Red eyes glow in the head of a toy robot when a single 0.3 W bulb flashes about 25 mm behind its face. Each lens sits in a hole 7.5 across in a flat ABS wall 1.5 thick, the two holes 18.8 apart, and has to hide the hole's edge and stay in for good; measured from the wall's front, a clear dome that children cannot remove stands about 11 mm ahead on the lens's axis. The lenses carry no load beyond their own weight in falls, and 200,000 are needed a year.

The dome keeps fingers and knocks away, so toughness matters little here. That allows polystyrene: it is cheap, tints well and bonds to ABS with solvent cement. It is moulded in translucent red.

A spigot of 7.4 enters the 7.5 hole and is 2 long, so it shows 0.5 behind the wall. The seat above it is 11 across. It covers the hole's edge by 1.7 all round and gives the cement a flat face.

The front rises 6.6 in rounded steps to a small tip, which leaves more than 4 to the dome. The steps catch the light at several angles, so the eye reads as more than a flat spot.

Behind, the lens is hollow and open toward the bulb. This lets more light through than a solid piece and keeps the walls thin enough to mould without sinks. The mould parts at the seat, where the line is hidden.

The model, in OpenSCAD:

```openscad
// Eye lens.

$fn = 96;

EYE_D = 11;
EYE_H = 6.6;
EYE_SPIGOT = 7.4;

r = EYE_D / 2;
spigot = EYE_SPIGOT / 2;
arc_steps = 12;

function unit(v) = v / norm(v);

// Points of an arc that rounds the outer corner p between a and b, counterclockwise.
function rounded(a, p, b, radius) =
    let (
        u = unit(a - p),
        v = unit(b - p),
        half = acos(u * v) / 2,
        centre = p + unit(u + v) * radius / sin(half),
        start = p + u * radius / tan(half) - centre,
        from = atan2(start[1], start[0]),
        sweep = 180 - 2 * half
    )
    [for (i = [0 : arc_steps])
        let (angle = from + sweep * i / arc_steps)
        centre + radius * [cos(angle), sin(angle)]];

// A profile of (radius, height) revolved about z; rounds lists (corner, radius)
module turned(points, rounds = []) {
    n = len(points);
    profile = [
        for (i = [0 : n - 1])
            let (radius = [for (corner = rounds) if (corner[0] == i) corner[1]])
            each len(radius) == 0
                ? [points[i]]
                : rounded(points[(i + n - 1) % n], points[i], points[(i + 1) % n], radius[0])
    ];
    rotate_extrude()
        polygon(profile);
}

turned(
    [
        [spigot - 1, -2], [spigot, -2], [spigot, 0], [r, 0], [r, 0.8],
        [r - 0.5, 3], [3.5, 4.7], [2.7, 4.7], [2.5, 5.6], [1.7, 5.6],
        [1.5, EYE_H], [0, EYE_H],
        [0, EYE_H - 1.6], [1.2, EYE_H - 2.2], [spigot - 1.1, 2.8]
    ],
    [[5, 2.5], [8, 0.4], [10, 0.6]]
);
```
